A robot's tilting hand hangs between two bearings, and this piece is its journal on the side without gears, where an 11 mm cable must pass along the axis into the hand; 1,200 are needed a year. Measured outward from the hand's middle plane, the hand has a 100 mm recess from 95 down to 89 mm with eight M10 threads on a 74 mm circle in its floor, a shaft seal for 100 mm sits from 97.5 to 109.5 mm, a 100 × 140 × 20 angular contact bearing from 110 to 130 mm with a 0.5 mm shim outside it, and a cover closes the space at 165 mm. Hand, seal and bearing are in place first, so the journal goes in from outside; it carries 4.8 kN at rest and about 12 kN in peaks across the axis, and it must preload the bearing through the shim.

Because it enters through the bearing, everything ahead of the bearing's seat must be no larger than the seat. The nose is 99.96 mm and slides into the hand's recess. Behind it the journal is ground to 100.016 mm for seal and bearing, a light press fit. A 112 mm collar, 6 mm thick, follows and presses on the shim. The screws draw the nose down on the recess's floor, so the shim's thickness sets the preload.

The eight screws sit inside the journal. A 94 mm counterbore ends in a floor 34 mm thick, which M10 × 50 screws pass with 16 mm left for the thread. Their heads stay below the rim. This leaves only 3 mm of wall under the outer 7 mm of the bearing; the other 13 mm rest on the solid floor.

A 40 mm hole through the floor takes the cable and leaves room for it to twist as the hand tilts. The material is 42CrMo4, turned, drilled in a jig and ground.

The part in FreeCAD (millimetres):

```python
"""Support trunnion. The hand's hollow journal on the side without gears; the cable runs through it. z points outward from the hand's middle plane."""

import math
import FreeCAD as App
import Part
from FreeCAD import Vector

SLIP = 0.04
BEARING_GRIP = 0.016
CLEARANCE = {3: 3.4, 4: 4.5, 5: 5.5, 6: 6.6, 8: 9, 10: 11, 12: 13.5, 16: 17.5, 20: 24, 24: 30}
SUPPORT_FLOOR = -126
TILT_Y = 95
TILT_SEAT = 89
TRUNNION_PCD = 74
TRUNNION_FACE = 123
TILT_BEARING = (100, 140, 20)
TILT_SHIM = (100, 120, 0.5)
TILT_JOURNAL = TILT_BEARING[0] + BEARING_GRIP


def polar(radius, angle, about=(0, 0)):
    return about[0] + radius * math.cos(math.radians(angle)), about[1] + radius * math.sin(math.radians(angle))


def circle_of(pcd, count, about=(0, 0), start=None):
    """A bolt circle; it straddles the first axis unless start is given."""
    return [polar(pcd / 2, (180 / count if start is None else start) + 360 * k / count, about) for k in range(count)]


def turned(profile):
    """A turned piece about z, from corners (radius, z): up the outside, and down the inside."""
    points = [Vector(r, 0, z) for r, z in profile]
    face = Part.Face(Part.makePolygon(points + points[:1]))
    return face.revolve(Vector(0, 0, 0), Vector(0, 0, 1), 360)


shoulder = 4 - SUPPORT_FLOOR + TILT_SHIM[2]
top = shoulder + 6
edge = 1
spigot = (TILT_BEARING[0] - SLIP) / 2
journal = TILT_JOURNAL / 2
flange = 112 / 2
bore = 40 / 2
recess = 94 / 2

trunnion = turned([
    (spigot - edge, TILT_SEAT), (spigot, TILT_SEAT + edge),
    (spigot, TILT_Y + 1), (journal, TILT_Y + 1),
    (journal, shoulder),
    (flange - edge, shoulder), (flange, shoulder + edge),
    (flange, top - edge), (flange - edge, top),
    (recess + edge, top), (recess, top - edge),
    (recess, TRUNNION_FACE),
    (bore + edge, TRUNNION_FACE), (bore, TRUNNION_FACE - edge),
    (bore, TILT_SEAT + edge), (bore + edge, TILT_SEAT),
])

holes = [
    Part.makeCylinder(CLEARANCE[10] / 2, TRUNNION_FACE - TILT_SEAT + 2, Vector(x, y, TILT_SEAT - 1))
    for x, y in circle_of(TRUNNION_PCD, 8)
]
trunnion = trunnion.cut(holes)

result = trunnion
Part.show(result)
```
